- Shows a robot's state by coloured light all round its tool head, and keeps water out of the same seam.
- Datum: the collar's flat end face, z = 0.
- The head above has a seat 73 mm in diameter, from z = 0 up to a shoulder at z = 3. Collar and head are both 76 mm outside.
- Eight slots in the seat, 6 mm wide and reaching up to z = 2.5, let lamps shine out from within.
- Eight M3 screws on a 68 mm circle pull head and collar metal to metal.
- IP66; 5 to 40 °C; hands, cleaning agents.
- It should stay on the head while the head is being fitted.
- 1,000 a year.

One ring can be both lens and gasket if it is clear enough to glow and soft enough to seal. Translucent silicone is both, and it scatters the light of eight slots into a band. A hard plastic lens would need two seals beside it.

The ring is pressed in a mould to a plain rectangular section. It is 3.6 mm high for a 3 mm gap, so the screws squeeze it by a sixth, and the metal faces stop them there. The seal lies on its two end faces, each about 1.5 mm wide, above and below the light slots.

Its inside is 72.6 mm for the 73 mm seat. That slight stretch makes it cling to the head during assembly. The outside is moulded to 76 mm, the size of both neighbours. Silicone keeps its volume, so the stretched and squeezed ring swells to about 77 mm and stands some 0.5 mm proud all round, as a soft bead. A flush band would need an outside moulded to 75.1 mm. With no lip or groove, it has no wrong way round.

The part in CadQuery (millimetres):

```python
"""Light ring. Translucent, and the seal between collar and head; drawn free."""

import cadquery as cq

HEAD_D = 76
LIGHT_W = 3
LIGHT_SEAT = 73
LIGHT_SQUEEZE = 0.6

inside, top = LIGHT_SEAT - 0.4, LIGHT_W + LIGHT_SQUEEZE

result = cq.Workplane("XY").circle(HEAD_D / 2).circle(inside / 2).extrude(top)
```
